A bracket joins a ball nut to the column that it drives sideways, and also acts as the end stop. Distances are from the screw's axis.

- The column's flat back is 43 mm in front. Two M4 screws come through it, 12.5 above and below the axis.
- Ball nut: body 18 mm across and 20 long; flange 31 x 20 and 4 thick, long side upright, with four M3 screws 10.8 above and below the axis and 6.25 in front and behind.
- The 8 mm screw arrives from behind with the nut already on it. The nut can then slide 21 mm along the axis into place.
- Between column and screw stands a fixed plate, 22 to 30 mm in front of the axis. The bracket passes through its window, 64 wide and 54 high, centred on the axis.
- Travel is 45 mm. The bracket must meet the window's sides 1.5 mm beyond each end.
- A jammed column takes 400 N mm x 2π / 5 mm = 500 N from the screw.
- Yearly need: 300.

The window fixes the block's width along the travel: 64 - 45 - 2 x 1.5 = 16 mm. Its plain flanks are then the end stops, with no extra parts. It is 38 mm high, which leaves 8 mm above and below in the window.

I mill it from 6061 and anodise it. The nut's body sits in an 18.2 mm bore, and its flange is screwed to one flank. A 10 mm slot opens the bore to the rear, because the screw comes in sideways with its nut on; the nut then slides in endways.

The longest lever is from the screw to the column. A jam gives 500 N x 43 mm = 21.5 N m there, and 21,500 / (38 x 16² / 6) = 13 MPa in the block. The joint is loaded harder: over half the width, 8 mm, the same moment pulls with 2.7 kN, or 1.35 kN on each M4 screw. Their holes are 14 mm deep, so the threads can be long.

CAD program (build123d, mm):

```python
"""Nut block, drawn lying on its flank: x points up, y to the rear, and z runs along the screw's axis."""

import math
from build123d import *

def grid(dx, dy, x=0, y=0):
    return [(x + i * dx / 2, y + j * dy / 2) for i in (-1, 1) for j in (-1, 1)]


def row(count, pitch, middle=0):
    return [middle + (k - (count - 1) / 2) * pitch for k in range(count)]


RAIL_PITCH = 25
CARRIAGE_H = 13
SCREW_D = 8
NUT_D = 18
NUT_HOLES = grid(25 * math.cos(math.radians(30)), 25 * math.sin(math.radians(30)))
COLUMN_Y = 223
COLUMN_T = 10
PORTAL_Y = COLUMN_Y + COLUMN_T + CARRIAGE_H
PORTAL_T = 8
POST_W = 44
POST_Y = PORTAL_Y + PORTAL_T + POST_W / 2
BLOCK_T = 16
BLOCK_H = 38


def at(points, z=0, on=Location()):
    return [on * Pos(x, y, z) for x, y in points]


def facing(way, points):
    return [Location(Plane(point, z_dir=way)) for point in points]


HIGH = (Align.CENTER, Align.CENTER, Align.MAX)
CUT = Mode.SUBTRACT


def block(x, y, z, mode=Mode.ADD):
    """A box; each size is a pair of limits, or a width about the middle."""
    spans = [s if isinstance(s, tuple) else (-s / 2, s / 2) for s in (x, y, z)]
    with Locations(tuple(sum(s) / 2 for s in spans)):
        Box(*(abs(b - a) for a, b in spans), mode=mode)


def bore(places, d, depth, mode=CUT):
    with Locations(*places):
        Cylinder(d / 2, depth, align=HIGH, mode=mode)


reach = POST_Y - COLUMN_Y - COLUMN_T
with BuildPart() as nut_block:
    block(BLOCK_H, (-reach, 14), (0, -BLOCK_T))
    fillet(nut_block.edges().filter_by(Axis.Z).group_by(Axis.Y)[-1], 4)
    bore(at([(0, 0)]), NUT_D + 0.2, BLOCK_T)
    block(SCREW_D + 2, (0, NUT_D), (0, -BLOCK_T), CUT)  # way in for the screw
    bore(at(NUT_HOLES), 3, 9)
    bore(facing((0, -1, 0), [(x, -reach, -BLOCK_T / 2) for x in row(2, RAIL_PITCH)]), 4, 14)

result = nut_block.part
```
